- Holds the lift screw's two bearings in the foot of a comparator's column. The seat opens downward, so this part carries whatever hangs on the screw.
- Bearings: a pair of angular-contact 7000, outside Ø26, flush with the column's foot. Only their outer rings may be touched.
- A lock nut, 16 across flats, turns with the screw and stands 5 below the bearings.
- The foot's flat face reaches 28 from the screw's axis to the front and 30 to each side.
- Load: 72 kg × 9.81 = 706 N downward in use. If a limit switch fails, the motor drives the lift against its upper stop with 1500 N at a thread friction of 0.16, or about 2200 N at 0.10.
- Workshop air with some oil mist. 200 a year.

The lift's whole load hangs on this plate, so its thickness follows from bending.

It is a 42 mm square of 3 mm S235, laser-cut and blackened, with four M4 screws on a 30 mm square. The Ø23.5 hole leaves a lip 1.25 mm wide under the outer rings. It also clears the turning lock nut, which measures 18.5 mm over its corners.

The weakest section runs across the middle, where 42 − 23.5 = 18.5 mm of width is left. At 1500 N, each half carries 750 N. The screws stand 15 mm from that line, and the ring's pressure acts 7.9 mm from it: 750 × (15 − 7.9) / (18.5 × 3²/6) = 192 N/mm², under the steel's yield point of 235. At 2200 N it reaches 281: the surface yields, but the section as a whole gives way only at 1.5 × 235 = 353. A 2.5 mm plate would reach 405 and bend.

The model, in build123d:

```python
"""Lift keeper, from the column's foot on the lift screw's axis; z points down, to the screws' heads."""

from build123d import *

X, Y, Z = Vector(1, 0, 0), Vector(0, 1, 0), Vector(0, 0, 1)
CUT = Mode.SUBTRACT


def seat(point, way, across=None):
    """A place whose z points along way: out of the work, for a screw."""
    return Location(Plane(point, x_dir=across or (Y if abs(way.X) > 0.99 else X), z_dir=way))


def seats(way, xs, ys, zs):
    return [seat((x, y, z), way) for x in xs for y in ys for z in zs]


def raised(places, height):
    return [place * Pos(0, 0, height) for place in places]


def both(half, middle=0):
    return (middle - half, middle + half)


CLEAR = {3: 3.4, 4: 4.5, 5: 5.5, 6: 6.6, 8: 9, 10: 11}
B7000 = (10, 26, 8)
KEEPER_T = 3
KEEPER_SCREWS, LIFT_KEEPER_SCREWS = (seats(Z, both(half), both(half), [KEEPER_T]) for half in (11.5, 15))


def outline(points):
    """A sketch through corners (u, v), or (u, v, radius) where they are rounded."""
    if sum(a[0] * b[1] - b[0] * a[1] for a, b in zip(points, points[1:] + points[:1])) < 0:
        points = points[::-1]
    with BuildSketch() as sketch:
        Polygon(*[p[:2] for p in points], align=None)
        for u, v, radius in (p for p in points if len(p) == 3):
            fillet(sketch.vertices().sort_by_distance((u, v, 0))[0], radius)
    return sketch.sketch


def rectangle(us, vs, radius=0):
    return [(u, v, radius)[:3 if radius else 2] for u, v in ((us[0], vs[0]), (us[1], vs[0]), (us[1], vs[1]), (us[0], vs[1]))]


def prism(axis, points, span, mode=Mode.ADD, at=Location()):
    """An outline extruded over span along X (points are y, z), Y (x, z) or Z (x, y)."""
    plane, way = {"X": (Plane.YZ, X), "Y": (Plane.XZ, Y), "Z": (Plane.XY, Z)}[axis]
    face = at * Pos(way * span[0]) * Location(plane) * outline(points)
    run = (at * Pos(way * span[1])).position - (at * Pos(way * span[0])).position
    extrude(face, run.length, dir=run.normalized(), mode=mode)


def rod(d, span, places=(Location(),), mode=Mode.ADD):
    with Locations(*raised(places, sum(span) / 2)):
        Cylinder(d / 2, abs(span[1] - span[0]), mode=mode)


def bore(d, span, places=(Location(),)):
    rod(d, span, places, CUT)


def clear(places, thread, depth):
    bore(CLEAR[thread], (0, -depth), places)


bearing = B7000
screws = LIFT_KEEPER_SCREWS
thread = 4

half = screws[-1].position.X + 1.5 * thread
with BuildPart() as part:
    prism("Z", rectangle(both(half), both(half), 4), (0, KEEPER_T))
    bore(bearing[1] - 2.5, (0, KEEPER_T))
    clear(screws, thread, KEEPER_T)

result = part.part
```
